This deck closes a spraying drone's electronics bay, leaves a hand's way in between four 7 mm spacer necks at (±106, ±85) mm from its centre (x right, y rear), and takes 940 N inward from each of four arm roots on its diagonals. Each root has M4 threads at radius 200 and 214, 17.5 either side, and 14 × 9 mm ears rising through at radius 231, ±17.5; two 9.5 mm latch springs stand at radius 214, ±6. M4 posts stand 183 out on the axes, 2 mm walls with 30 mm tabs at ±95 stand 189 out, 27 × 14 mm keyed battery sockets sit at (±40, −135) with M3 screws ±18 beside them, an antenna foot has three M3 on a 22 mm circle at (0, 150), and plugs needing 14 mm pass at (0, −135) and (28, 160); 200 a year.

The deck is a flat shear plate over live boards, so it should insulate as well as carry load. Phenolic laminate does both, and a router cuts the whole plate from above in one clamping.

It is 4 mm thick. Four M4 screws share each root's 940 N, which gives 940 / 4 / (4 × 4) = 15 MPa of bearing pressure.

The outline is a 386 mm square with its corners cut 243.5 mm from the centre, which leaves about 5 mm beyond the ear slots. Those slots have 0.2 mm of play per side. Round reliefs of 2.4 mm in their corners let square ears pass, as a router leaves a radius. The wall slots are 2.2 mm wide.

The hand opening is 166 × 164 mm with 20 mm corners, and stays inside the spacers. Each spring stands in a 10.5 mm seat sunk 1.5 mm, so it cannot walk, with 2.5 mm of plate left under it. The keyed sockets get openings of their own shape, so they cannot be fitted the wrong way round.

The model, in CadQuery:

```python
"""Top plate."""

from math import cos, radians, sin, tan
import cadquery as cq

CLEAR = {3: 3.4, 4: 4.5, 5: 5.5}
SIGNS = [(-1, -1), (1, -1), (1, 1), (-1, 1)]
PLATE_T = 4
PLATE_HALF, CORNER_R = 193, 243.5
WALL_T = 2
WALL_Y = 188
TAB_X, TAB_L, TAB_PLAY, RELIEF_D = 95, 30, 0.2, 2.4
POST = 10
POST_Y = WALL_Y - POST / 2
SPACER_NECK_D = 7
SPACER_X = 106
SPACER_Y = 85
HATCH_L, HATCH_W, HATCH_R = 166, 164, 20
AZIMUTHS = (225, 315, 45, 135)  # front left, front right, rear right, rear left
PIVOT_R = 262
HINGE_W = 44
LUG_W = 26
ROOT_SCREW_Y = 17.5
ROOT_TOP_X = (-62, -48)
EAR_X = -31
EAR_R = 7
SPRING_X = -17
SPRING_Y = 6
SPRING_SEAT_D = 10.5
SPRING_SEAT_H = 1.5
INLET_X = 40
INLET_Y = -135
INLET_SIZE = (27, 14)
INLET_SCREW_X = 18
INLET_KEY = 4
MAST_Y = 150
GPS_HOLE = (28, 160)
FOOT_PCD = 22
GROMMET_D = 14


def four(x, y):
    return [(i * x, j * y) for i, j in SIGNS]


def circle_of(diameter, count, start=0):
    return [polar(diameter / 2, start + 360 * k / count) for k in range(count)]


def polar(radius, angle):
    return radius * cos(radians(angle)), radius * sin(radians(angle))


def at_corners(points):
    """Points of a hinge's plan, at all four corners of the body."""
    corners = []
    for a in AZIMUTHS:
        c, s = polar(1, a)
        corners += [((PIVOT_R + x) * c - y * s, (PIVOT_R + x) * s + y * c) for x, y in points]
    return corners


def both(width):
    return -width / 2, width / 2


ROOT_TOP_HOLES = [(x, y) for x in ROOT_TOP_X for y in both(2 * ROOT_SCREW_Y)]
POST_HOLES = circle_of(2 * POST_Y, 4, -90)
SPACER_HOLES = four(SPACER_X, SPACER_Y)
INLET_HOLES = [(x + dx, INLET_Y) for x in both(2 * INLET_X) for dx in both(2 * INLET_SCREW_X)]
FOOT_HOLES = circle_of(FOOT_PCD, 3, -90)
MAST_HOLES = [(x, MAST_Y + y) for x, y in FOOT_HOLES]
SPRING_SEATS = at_corners([(EAR_X + SPRING_X, y) for y in both(2 * SPRING_Y)])
DECK_GROMMETS = [(0, INLET_Y), GPS_HOLE]
TOP_PLATE_HOLES = {
    CLEAR[3]: INLET_HOLES + MAST_HOLES,
    CLEAR[4]: at_corners(ROOT_TOP_HOLES) + POST_HOLES,
    SPACER_NECK_D + 0.3: SPACER_HOLES,
    GROMMET_D: DECK_GROMMETS,
}


def keyed_plug(grow=0):
    """The section of a QS8 connector, whose two cut corners let it mate one way only."""
    x, y, key = INLET_SIZE[0] / 2 + grow, INLET_SIZE[1] / 2 + grow, INLET_KEY + grow * (1 - tan(radians(22.5)))
    return (
        cq.Workplane("XY")
        .polyline([(-x, -y), (x - key, -y), (x, key - y), (x, y - key), (x - key, y), (-x, y)])
        .close()
        .extrude(PLATE_T)
        .edges("|Z")
        .fillet(1.5 + grow)
    )


def body_plate(holes):
    """The eight-sided plate with slots for the wall tabs."""
    corners = (
        cq.Workplane("XY")
        .rect(2 * CORNER_R, 2 * CORNER_R)
        .extrude(PLATE_T)
        .rotate((0, 0, 0), (0, 0, 1), 45)
    )
    slot = (TAB_L + 2 * TAB_PLAY + WALL_T + TAB_PLAY, WALL_T + TAB_PLAY)
    wall_mid = WALL_Y + WALL_T / 2
    plate = (
        cq.Workplane("XY")
        .rect(2 * PLATE_HALF, 2 * PLATE_HALF)
        .extrude(PLATE_T)
        .intersect(corners)
        .edges("|Z")
        .fillet(4)
    )
    slots = (
        cq.Workplane("XY")
        .pushPoints(four(wall_mid, TAB_X))
        .slot2D(*slot, 90)
        .extrude(PLATE_T)
        .pushPoints(four(TAB_X, wall_mid))
        .slot2D(*slot)
        .extrude(PLATE_T)
    )
    plate = plate.cut(slots)
    for diameter, points in holes.items():
        plate = plate.cut(cq.Workplane("XY").pushPoints(points).circle(diameter / 2).extrude(PLATE_T))
    return plate


ear = (2 * EAR_R + 2 * TAB_PLAY, (HINGE_W - LUG_W) / 2 + 2 * TAB_PLAY)
ear_centres = [(0, -ROOT_SCREW_Y), (0, ROOT_SCREW_Y)]
reliefs = [(x + dx, y + dy) for x, y in ear_centres for dx, dy in four((ear[0] - 1) / 2, (ear[1] - 1) / 2)]
ears = (
    cq.Workplane("XY", origin=(PIVOT_R + EAR_X, 0, 0))
    .pushPoints(ear_centres)
    .rect(*ear)
    .extrude(PLATE_T)
    .pushPoints(reliefs)
    .circle(RELIEF_D / 2)
    .extrude(PLATE_T)
)
hatch = cq.Workplane("XY").rect(HATCH_L, HATCH_W).extrude(PLATE_T).edges("|Z").fillet(HATCH_R)
inlet = keyed_plug(TAB_PLAY)
seats = (
    cq.Workplane("XY", origin=(0, 0, PLATE_T))
    .pushPoints(SPRING_SEATS)
    .circle(SPRING_SEAT_D / 2)
    .extrude(-SPRING_SEAT_H)
)

part = body_plate(TOP_PLATE_HOLES).cut(hatch)
for x in both(2 * INLET_X):
    part = part.cut(inlet.translate((x, INLET_Y, 0)))
for azimuth in AZIMUTHS:
    part = part.cut(ears.rotate((0, 0, 0), (0, 0, 1), azimuth))

result = part.cut(seats)
```
